A turning glass shaft brings solvent vapour into the fixed condenser of a rotary evaporator. This seal keeps the vacuum in where the two meet.

Measure from the face of the condenser's glass flange, plus toward the flask. The flange is 51 mm across with a 34 mm bore. The seal's rim is clamped on it, from 0 to 1.5 mm, by a rubber ring 51 mm outside, 26 mm bore and 1.5 mm thick. That ring rests on a metal floor at 3 mm, which has a 34 mm hole as far as 11.5 mm. The recess round the stack is 52 mm wide.

The shaft is polished, 22 mm in diameter, and its tip, tapered to 20.4 mm, enters from the flask side. A garter spring, 22 mm inside and 2.4 mm thick, is available to load the seal.

Full vacuum on the condenser side, air on the other; up to 210 rpm; ethanol, hexane and toluene vapour. It is cleaned and greased weekly. We need 300 a year.

The seal must hold 0.1 MPa on a shaft rubbing at π x 22 x 210 / 60 = 242 mm/s, in solvent vapour. PTFE stands all three solvents and slides easily on polished glass. It is turned in one piece.

A sleeve 8 mm long points toward the flask, so the outside air presses it onto the shaft instead of lifting it. Its bore is 21.8 mm, 0.2 under the shaft, and the wall there is only 0.9 mm so that it can follow the glass. PTFE has little spring of its own, so the garter spring lies in a groove of 23.6 mm, which stretches it; a bead at the end keeps it on. The mouth opens to 22.4 mm and lets the tapered tip in. At the rim the bore widens to 22.6 mm and does not rub.

The rim is 51 mm across and 1.5 thick. A 25.2 mm step beside it centres the rubber ring.

CAD program (FreeCAD, mm):

```python
"""Lip seal."""

import FreeCAD as App
import Part
from FreeCAD import Vector

GLASS_FLANGE_R = 25.5
SEAL_T = 1.5
LIP_R = 11.8
LIP_L = 8
LIP_OUT = [(GLASS_FLANGE_R, 0), (GLASS_FLANGE_R, SEAL_T), (12.6, SEAL_T), (12.6, 3), (LIP_R, 3), (LIP_R, LIP_L - 1), (12.4, LIP_L - 1), (12.4, LIP_L)]
LIP_IN = [(11.3, 0), (10.9, 4), (10.9, LIP_L - 0.6), (11.2, LIP_L)]

section = LIP_OUT + LIP_IN[::-1]

points = [Vector(r, 0, z) for r, z in section]
face = Part.Face(Part.makePolygon(points + points[:1]))
body = face.revolve(Vector(0, 0, 0), Vector(0, 0, 1), 360)

result = body
Part.show(result)
```
